The lower end of a lifting arm, a steel tube 110 mm square with a 5 mm wall, needs an end piece that carries the tool flange.
- The flange bears 17 mm below the tube's end. It has a 62 mm centring bore, four M8 screws on a 60 mm square that reach 14.5 mm past its face, and a 6 mm pin at (−34, 17) mm from the centre, with x to the rear.
- An air union and an electrical socket, both M12 × 1, enter from the rear between flange and tube, 17 mm either side of centre. Their lines come down inside the tube.
- The bearing face is the reference from which the arm's rail seats are machined.
- Load at the flange: 640 N down, 150 N sideways.
- Permanent joint to the tube; dry hall; 200 a year.

The part is milled from a sawn S235 block, which welds well to the tube, and is finished before welding so that its face can serve as the reference.

A spigot 99.4 mm square and 15 mm long enters the tube's 100 mm opening. Above the neck a collar 103 mm square stops on the tube's end and leaves 3.5 mm of it free all round for the fillet weld, which is left out only over the ports.

The neck is 84 mm wide, but at the rear it reaches out to the collar's edge, so the two ports, tapped M12 × 1, start where their fittings can be reached. In 17 mm of height each port keeps 2.5 mm of steel above and below. A 3 mm fillet would run 0.5 mm into their mouths and keep the fittings from seating, so the middle 60 mm of the rear side stay unwelded. A 55 mm bore lets the lines through.

For the flange there is a pilot of 61.96 mm, 4 mm high, four M8 threads 17 mm deep and a reamed hole for the pin. Pilot and pin only place the flange; friction on the face carries the sideways load. Tightened to 10 kN each, well within an M8 of class 8.8, the screws hold (4 × 10 000 − 640) × 0.1 = 3900 N against 150 N.

The part in CadQuery (millimetres):

```python
"""Ram plug. Welded into the tube's lower end. z = 0 is the face of the neck, which the flange bears on."""

import math
import cadquery as cq

PITCH = {4: 0.7, 5: 0.8, 6: 1, 8: 1.25, 16: 2}
DRILL_POINT = 118
LEAD_IN = 0.5
DOWEL_GRIP = 0.02  # the hole that holds a dowel is reamed so much under
PILOT, PILOT_H, PILOT_PLAY = 62, 4, 0.04
FLANGE_SCREWS = 60
FLANGE_THREAD = 17
CLOCK_PIN, CLOCK_PIN_AT, CLOCK_PIN_DEEP = 6, (-34, 17), 9
RAM = 110
RAM_WALL = 5
NECK_H = 17
NECK, NECK_R = 84, 8
PLUG_T, PLUG_PLAY, PLUG_R = 15, 0.6, 4
COLLAR, COLLAR_T = 103, 3  # the plug's stop on the tube's end
PLUG_BORE, NECK_PORT_Y = 55, 17  # the tool's air union and socket stand in the neck's rear side, above the flange
SOCKET_D = 12


def corners(width, height, x=0, y=0):
    """The four points of a rectangular hole pattern."""
    return [(x + i * width / 2, y + j * height / 2) for i, j in ((-1, -1), (1, -1), (1, 1), (-1, 1))]


def point_length(d):
    return d / 2 / math.tan(math.radians(DRILL_POINT / 2))


def blind_hole(d, depth, core, drilled):
    """The room of a reamed or tapped blind hole, over its deeper drilled one."""
    return (
        cq.Workplane("XZ")
        .polyline([(0, 0), (0, drilled + point_length(core)), (core / 2, drilled), (core / 2, depth), (d / 2, depth), (d / 2, 0)])
        .close()
        .revolve(360, (0, 0), (0, 1))
    )


def tapped(size, depth):
    return blind_hole(size, depth, size - PITCH[size], depth + 3 * PITCH[size])


def reamed(d, depth, beyond=1):
    return blind_hole(d, depth, round(d) - 0.2, depth + beyond)


PLUG = RAM - 2 * RAM_WALL - PLUG_PLAY
NECK_PORTS = [(s * NECK_PORT_Y, NECK_H / 2) for s in (-1, 1)]

# At the rear it reaches out to the collar's edge, to carry the ports.
neck = (
    cq.Workplane("XY", origin=(-NECK / 2, 0, 0))
    .box(NECK / 2 + COLLAR / 2, NECK, NECK_H, centered=(False, True, False))
    .edges("|Z")
    .fillet(NECK_R)
)
collar = (
    cq.Workplane("XY", origin=(0, 0, NECK_H - COLLAR_T))
    .box(COLLAR, COLLAR, COLLAR_T, centered=(True, True, False))
    .edges("|Z")
    .fillet(PLUG_R)
)
spigot = (
    cq.Workplane("XY", origin=(0, 0, NECK_H))
    .box(PLUG, PLUG, PLUG_T, centered=(True, True, False))
    .edges("|Z")
    .fillet(PLUG_R)
    .faces(">Z")
    .edges()
    .chamfer(LEAD_IN)
)
pilot = (
    cq.Workplane("XY")
    .circle((PILOT - PILOT_PLAY) / 2)
    .extrude(-PILOT_H)
    .faces("<Z")
    .edges()
    .chamfer(LEAD_IN)
)
bore = cq.Workplane("XY", origin=(0, 0, -PILOT_H - 1)).circle(PLUG_BORE / 2).extrude(PILOT_H + NECK_H + PLUG_T + 2)
ports = cq.Workplane("YZ").pushPoints(NECK_PORTS).circle(SOCKET_D / 2).extrude(COLLAR / 2)

plug = neck.union(collar).union(spigot).union(pilot).cut(bore).cut(ports)
for x, y in corners(FLANGE_SCREWS, FLANGE_SCREWS):
    plug = plug.cut(tapped(8, FLANGE_THREAD).translate((x, y, 0)))
plug = plug.cut(reamed(CLOCK_PIN - DOWEL_GRIP, CLOCK_PIN_DEEP).translate((*CLOCK_PIN_AT, 0)))

result = plug
```
